Under the lid of an extraction manifold, each outlet needs a push-on tip that leads the liquid into a tube. Measure down from the lid's underside.

- Outlet: male Luer slip, 6% taper, 7.6 mm long, 3.96 mm at its end.
- Tube mouths lie 18 to 22 mm down, and up to 1.5 mm further when the vacuum is off. The tip must enter by at least 5 mm.
- The narrowest tube has a bore of about 10 mm, and the tip may be 2 mm off its axis.
- Nothing below 41 mm, to stay clear of the bench when the lid stands on its legs.
- Pulled off by hand for rinsing, and pushed on again.
- The user should see liquid in it, and drops should fall from one point.
- Water, methanol, acetonitrile, hexane.
- 12,000 a year.

To reach 5 mm into the lowest tube with the vacuum off, the tip must end at least 28.5 mm down. Mine is 33.5 mm long and ends near 35 mm, inside the 41 mm limit.

The mouth is a female Luer cone, 4.29 mm at 6% and 8.5 mm deep. Pushed on 6.2 mm, it is 0.04 mm tight on the outlet, which seals and holds yet twists off by hand.

The outside starts at 6.3 mm and drafts down to 5.7 mm. In a 10 mm tube that leaves about 2 mm all round, which only just covers the offset. Walls stay between 1.0 and 1.2 mm, which suits moulding in clear medical PP on one long taper pin.

The end is cut at 45°, so a drop gathers at the lowest point and falls from there. I leave a flat of 0.5 mm, because a knife edge would mould badly and bend.

The part in CadQuery (millimetres):

```python
"""Tip."""

from math import radians, tan
import cadquery as cq

DRAFT = 0.5  # degrees, on moulded walls
SLOPE = tan(radians(DRAFT))
LUER_TAPER = 0.06
LUER_MOUTH_D = 4.29
LUER_DEPTH = 8.5
TIP_D, TIP_L, TIP_SLANT, TIP_LAND = 6.3, 33.5, 45, 0.5


def turned(profile):
    """A solid of revolution about Z, from (diameter, z) points."""
    return (
        cq.Workplane("XZ")
        .polyline([(d / 2, z) for d, z in profile])
        .close()
        .revolve(360, (0, 0), (0, 1))
    )


def tip_bore():
    throat = LUER_MOUTH_D - LUER_TAPER * LUER_DEPTH
    return turned([(0, 0), (LUER_MOUTH_D, 0), (throat, -LUER_DEPTH), (throat - 2 * SLOPE * (TIP_L - LUER_DEPTH), -TIP_L), (0, -TIP_L)])


# Luer female slip; z = 0 is its mouth
end_r = TIP_D / 2 - SLOPE * TIP_L
land_x = end_r - TIP_LAND
slant = (
    cq.Workplane("XZ")
    .polyline([
        (land_x, -TIP_L),
        (-TIP_D, -TIP_L + (land_x + TIP_D) * tan(radians(TIP_SLANT))),
        (-TIP_D, -TIP_L),
    ])
    .close()
    .extrude(TIP_D, both=True)
)
tip = (
    turned([(0, 0), (TIP_D, 0), (2 * end_r, -TIP_L), (0, -TIP_L)])
    .cut(tip_bore())
    .cut(slant)
)

result = tip
```
